- Carries one end of a gear shaft on a school solar car; one plate on each side rail. Pupils should see the gears through it.
- Datum: the motor's axis, which lies at the rail's mid-height. Forward and down are measured from there.
- Rail: flat face 9.6 mm high; M2 screws 17.5 mm ahead and behind; a round locating pilot 12.5 mm behind, 4.45 mm at its root and 0.9 mm high.
- On one side the motor's holder is clamped by the same two screws. The distance from motor to gear shaft must hold within about 0.2 mm.
- Gear shaft: 2 mm steel, 10.2 mm ahead and 12.5 mm below, 1,130 rpm, dry, under 1 N of tooth force. It is pushed in by hand from either face.
- Room: an upright stands 20.2 mm ahead. The 10 mm screws also pass a 4 mm rail and a 1.6 mm nut. On the motor's side the screws are 16 mm long, and pass the holder's 2 mm ears as well.
- 40,000 a year.

What matters is the distance between the screw holes and the shaft's hole, so all are drilled in one jig. The outline is laser cut from 4 mm clear acrylic. It needs no mould, and both faces are alike, so one plate fits either side.

The screw holes are 2.05 mm, which makes the M2 screws dowels for the motor's holder. A 4.5 mm hole sits on the rail's pilot with 0.05 mm of play.

The shaft turns in a 2.1 mm hole. A 0.5 mm funnel on each face catches its end and leaves a 3 mm bearing.

The shape is a strip as high as the rail, with a tab reaching 17 mm below the motor's axis for the bearing. Its front edge stops at 19.9 mm, 0.3 mm short of the upright. Rail, plate and nut add up to 9.6 mm, which a 10 mm screw just covers. On the motor's side the holder's ears make it 11.6 mm, which the 16 mm screws cover.

CAD program (build123d, mm):

```python
"""Gear plate."""

from math import acos, atan2, cos, dist, sin
from build123d import *

pitch = 5
close_hole = 2.05  # in gear plate and motor cup, where the M2 screws are the dowels too
bearing_lead = 0.5  # the funnel that catches a shaft's end
rail_height = 9.6
arm_hole = 3 * pitch
wheel_d = 45
module = 0.5
pinion_teeth, big_teeth, axle_teeth = 18, 46, 60
small_teeth = 10
motor_play = 0.1  # on the first centres, for the nylon's swelling; the second get their room from the axle's bearings
plate_thick = 4
plate_back, plate_front = 20.5, 19.9  # from the motor's axis
tab_back, tab_drop = 2.5, 17  # ahead of and below the motor's axis
plate_corner = 0.3
counter_bearing = 2.1  # drilled: 0.1 of play on the countershaft
pilot_hole = 4.5  # drilled: 0.05 of play on the rail's pilot
ear_span = 7 * pitch
axle_x = 8 * pitch
axle_z = wheel_d / 2
rail_z = axle_z + arm_hole
motor_x = 2.5 * pitch
motor_at, axle_at = (motor_x, rail_z), (axle_x, axle_z)
first_centres = module * (pinion_teeth + big_teeth) / 2 + motor_play
second_centres = module * (small_teeth + axle_teeth) / 2
span = dist(motor_at, axle_at)
counter_angle = atan2(axle_z - rail_z, axle_x - motor_x) - acos((first_centres**2 + span**2 - second_centres**2) / (2 * first_centres * span))
counter_x, counter_z = motor_x + first_centres * cos(counter_angle), rail_z + first_centres * sin(counter_angle)
plate_holes = [(-ear_span / 2, 0, close_hole), (ear_span / 2, 0, close_hole), (-motor_x, 0, pilot_hole)]
plate_bearing = (counter_x - motor_x, counter_z - rail_z)


def bore(d, bottom, top, lower=0, upper=0):
    """A hole along z, with a lead-in of that size at its lower and its upper end."""
    r = d / 2
    foot = [(r + lower, bottom), (r, bottom + lower)] if lower else [(r, bottom)]
    head = [(r, top - upper), (r + upper, top)] if upper else [(r, top)]
    with BuildPart() as hole:
        with BuildSketch(Plane.XZ):
            Polygon((0, bottom), *foot, *head, (0, top), align=None)
        revolve(axis=Axis.Z)
    return hole.part


def plate_corners():
    """The gear plate's outline, anticlockwise, from the motor's axis."""
    top = rail_height / 2
    return [(-plate_back, top), (-plate_back, -top), (tab_back, -top), (tab_back, -tab_drop), (plate_front, -tab_drop), (plate_front, top)]


with BuildPart() as plate:
    with BuildSketch() as outline:
        Polygon(*plate_corners(), align=None)
        fillet(outline.vertices(), plate_corner)
        for x, y, d in plate_holes:
            with Locations((x, y)):
                Circle(d / 2, mode=Mode.SUBTRACT)
    extrude(amount=plate_thick)
    with Locations(plate_bearing):
        add(bore(counter_bearing, 0, plate_thick, bearing_lead, bearing_lead), mode=Mode.SUBTRACT)

result = plate.part
```
